A fire pit's bowl hangs by this ring in the pit's top plate and is lifted out by it. Heights are from the ledge that it stands on.

- Seat: a round recess of 493 mm diameter, 10 mm deep, with a 1.6 mm corner radius. Its ledge surrounds a 456 mm opening.
- The ring may be 500 K hotter than when it was fitted and must not jam.
- The bowl below is a 1 mm thick hoop of 427.3 mm outside diameter, its top edge 10 mm up, welded to the ring.
- Logs 300 mm long go in through it, and it should turn the flames in from the wall.
- Load: 216 N hanging from the hoop. Bare hands lift the cold 6.7 kg bowl.
- Production is 20,000 a year.

Heat growth sets the outside diameter. Stainless 304 at 488 mm grows 18.4e-6 x 488 x 500 = 4.5 mm, and the recess leaves 5 mm; near the end the edge rides about 0.7 mm up the corner radius. Even pushed to one side, the ring overlaps the opening by 13.5 mm.

It is pressed from 1 mm sheet with both edges turned down, so there is no undercut. The outer edge is 11 mm deep and stands on the ledge, which puts the flat underside 10 mm up, right on the hoop.

The 360 mm mouth passes the logs and overhangs the wall to turn the flames inward. Its lip is 16 mm deep and serves as the handhold, so its edge is brushed smooth.

Between hoop and outer edge the load has a 30 mm lever. At 0.16 N per mm of hoop the sheet bends at about 29 MPa, low enough for hot stainless.

The model, in FreeCAD:

```python
"""Bowl rim."""

import math

import FreeCAD as App
import Part
from FreeCAD import Vector

SHEET = 1
RIM_D, RIM_H, RIM_R, MOUTH_D, LIP = 488, 11, 3, 360, 16  # the outer edge stands on the seat's ledge
BOWL_R = 212.5


def rim_form(inset):
    """All that lies under the rim's show face (z = 0), or under a face so far inside it."""
    inner, outer, radius = MOUTH_D / 2 + inset, RIM_D / 2 - inset, RIM_R - inset
    bend = radius * (1 - math.sqrt(0.5))
    p1 = Vector(inner, 0, -LIP)
    p2 = Vector(inner, 0, -inset - radius)
    p3 = Vector(inner + radius, 0, -inset)
    p4 = Vector(outer - radius, 0, -inset)
    p5 = Vector(outer, 0, -inset - radius)
    p6 = Vector(outer, 0, -RIM_H)
    p7 = Vector(BOWL_R, 0, -RIM_H)
    p8 = Vector(BOWL_R, 0, -LIP)
    profile = Part.Wire([
        Part.LineSegment(p1, p2).toShape(),
        Part.Arc(p2, Vector(inner + bend, 0, -inset - bend), p3).toShape(),
        Part.LineSegment(p3, p4).toShape(),
        Part.Arc(p4, Vector(outer - bend, 0, -inset - bend), p5).toShape(),
        Part.LineSegment(p5, p6).toShape(),
        Part.LineSegment(p6, p7).toShape(),
        Part.LineSegment(p7, p8).toShape(),
        Part.LineSegment(p8, p1).toShape(),
    ])
    return Part.Face(profile).revolve(Vector(0, 0, 0), Vector(0, 0, 1), 360)


rim = rim_form(0).cut(rim_form(SHEET)).removeSplitter()

result = rim
Part.show(result)
```
